Behind a robot's base a stop lever swings between two buffer blocks. This part holds the outer end of the lever's pivot and carries a position switch. Datum: the pivot's centre on the blocks' outer faces, seen from behind, x right, y up, z toward the viewer.

The 20 mm pivot stands out 7 mm. The blocks' M12 screws pass at (141.5, 59.6), (164.3, 23.4), (−132.5, 35.2) and (−173.4, 47.8). They are 90 long, of class 12.9, and their 18 mm heads sit on this part. Round each screw the block's outer face has a counterbore, 20 wide and 13 deep. A crash puts 33 kN on the pivot, about half of it on this part.

The switch is 31 wide and 50 long, with two M4 screws at x ±10, z 93. Its underside lies at y 103, and it must shift by 4 mm each way along z. A ring turns overhead, its lower edge at y 106.

Expect 100 a year, in weld spatter.

One sheet can do both jobs: a plate across the two blocks, with its top edge folded outward as a shelf. It is laser-cut from S235 and bent once, so it needs no tool.

The pivot sets the thickness. Half of 33 kN on a 20 mm pin in 6 mm of sheet is 16,500/(20 × 6) = 138 MPa. In 4 mm it would be 206, close to the steel's 235 MPa yield. The four M12 screws then carry the force into the blocks, at a full preload of about 70 kN each. An 18 mm head alone would press the sheet into its 20 mm counterbore: 70,000/(π × 18 × 6) = 206 MPa of shear, where S235 yields at about 136. So each head sits on a hardened washer 13 x 30 x 6, which reaches past the counterbore. The sheet then bears 70,000/(π/4 × (30² − 20²)) = 178 MPa on the block's face. The washers take up 6 mm of the screws, so the blocks' designer is asked for screws 100 long instead of 90, which reach 4 mm deeper into their threads.

The shelf is 60 mm wide. Its top lies at y 103, 3 mm under the turning ring, so the switch can look at the ring from outside. Two slots give the switch its 4 mm each way. The pivot hole is 20.2 mm, so the cover slips on over the pin after the blocks are set.

The part in FreeCAD (millimetres):

```python
"""Stop cover."""

import math
import FreeCAD as App
import Part
from FreeCAD import Vector

CLEAR = {3: 3.4, 4: 4.5, 5: 5.5, 6: 6.6, 8: 9, 10: 11, 12: 13.5}  # ISO 273 medium
TOGGLE_X = -278
TOGGLE_Z = 376
TOGGLE_L, TOGGLE_HUB_R, TOGGLE_TIP_R, TOGGLE_BUFFER_AT, TOGGLE_PLAY = 142, 24, 12, 92, 0.2
PIVOT_D = 20
STOP_COVER_T, SHELF_W, SHELF_Z = 6, 60, 479
RAIL_R = 384
RAIL_W = 20
RAIL_LIP = 4
STOP_CONE_ANGLE = 30
STOP_BLOCK = (56, 70, 62)
BUFFERS = {"Base buffer": (60, 70, 8, 10)}  # diameter, height, stud and its length
SWITCH = (31, 50, 30)
X, Y, Z = Vector(1, 0, 0), Vector(0, 1, 0), Vector(0, 0, 1)


def block_screws(*places):
    return [at.multVec(p) for at in places for p in (Vector(-13, -17, 0), Vector(13, 17, 0))]


TOGGLE_TAPER = math.degrees(math.asin((TOGGLE_HUB_R - TOGGLE_TIP_R) / TOGGLE_L))
TOGGLE_SWING = STOP_CONE_ANGLE - TOGGLE_TAPER  # degrees to each side, where the lever meets its buffer
A1_BLOCKS = [App.Placement(Vector(), App.Rotation(Z, side * (TOGGLE_TAPER - TOGGLE_SWING)))
             * App.Placement(Vector(side * (TOGGLE_HUB_R + BUFFERS["Base buffer"][1] + STOP_BLOCK[1] / 2), TOGGLE_BUFFER_AT, 0), App.Rotation(Z, 90 * side))
             for side in (1, -1)]
RAIL_FACE_R = RAIL_R + RAIL_W / 2 - RAIL_LIP
A1_SWITCH_Z = RAIL_FACE_R + 43 + TOGGLE_X - STOP_BLOCK[2]  # it is set in its slots so that the trip cams on the ring's rim pass 1.4 from its nose
SWITCH_SHIFT = 4


def slot(x, y, z, length, d, depth):
    """An upright slot through the shelf, with length between its centres."""
    r, low, high = d / 2, z - length / 2, z + length / 2
    edges = [
        Part.LineSegment(Vector(x + r, y, low), Vector(x + r, y, high)).toShape(),
        Part.Arc(Vector(x + r, y, high), Vector(x, y, high + r), Vector(x - r, y, high)).toShape(),
        Part.LineSegment(Vector(x - r, y, high), Vector(x - r, y, low)).toShape(),
        Part.Arc(Vector(x - r, y, low), Vector(x, y, low - r), Vector(x + r, y, low)).toShape(),
    ]
    return Part.Face(Part.Wire(edges)).extrude(Y * depth)


def stop_cover_sheet():
    """It ties the trailing stop's pivot to both blocks; a shelf reaches out under the cam ring for the A1 switch."""
    t, w = STOP_COVER_T, SHELF_W / 2
    outside = SHELF_Z - TOGGLE_Z
    bend = outside - 2 * t  # where the bend starts
    end = A1_SWITCH_Z + SWITCH[1] / 2 + 4

    side = [(36, -22), (190, 8), (190, 82), (w, 82), (w, bend)]
    points = [Vector(x, y, 0) for x, y in side + [(-x, y) for x, y in side[::-1]]]
    plate = Part.Face(Part.makePolygon(points + points[:1])).extrude(Z * t)
    corners = [e for e in plate.Edges if e.BoundBox.ZLength > t / 2 and e.CenterOfMass.y < bend - 1]
    plate = plate.makeFillet(6, corners)

    # A right-angle bend with an inside radius of one thickness
    c = math.sqrt(0.5)
    profile = [
        Part.Arc(Vector(-w, bend, 0), Vector(-w, bend + 2 * t * c, 2 * t * (1 - c)), Vector(-w, outside, 2 * t)).toShape(),
        Part.LineSegment(Vector(-w, outside, 2 * t), Vector(-w, outside, end)).toShape(),
        Part.LineSegment(Vector(-w, outside, end), Vector(-w, outside - t, end)).toShape(),
        Part.LineSegment(Vector(-w, outside - t, end), Vector(-w, outside - t, 2 * t)).toShape(),
        Part.Arc(Vector(-w, outside - t, 2 * t), Vector(-w, bend + t * c, 2 * t - t * c), Vector(-w, bend, t)).toShape(),
        Part.LineSegment(Vector(-w, bend, t), Vector(-w, bend, 0)).toShape(),
    ]
    shelf = Part.Face(Part.Wire(profile)).extrude(X * SHELF_W)
    corners = [e for e in shelf.Edges if abs(e.CenterOfMass.z - end) < 0.01 and abs(abs(e.CenterOfMass.x) - w) < 0.01]
    shelf = shelf.makeFillet(6, corners)

    sheet = plate.fuse(shelf).removeSplitter()

    # under each head lies a hardened washer 13 x 30 x 6
    holes = [Part.makeCylinder(CLEAR[12] / 2, t + 2, Vector(p.x, p.y, -1)) for p in block_screws(*A1_BLOCKS)]
    holes.append(Part.makeCylinder((PIVOT_D + TOGGLE_PLAY) / 2, t + 2, Vector(0, 0, -1)))
    holes += [slot(x, outside - t - 1, A1_SWITCH_Z, 2 * SWITCH_SHIFT, CLEAR[4], t + 2) for x in (-10, 10)]
    return sheet.cut(holes)


result = stop_cover_sheet()
Part.show(result)
```
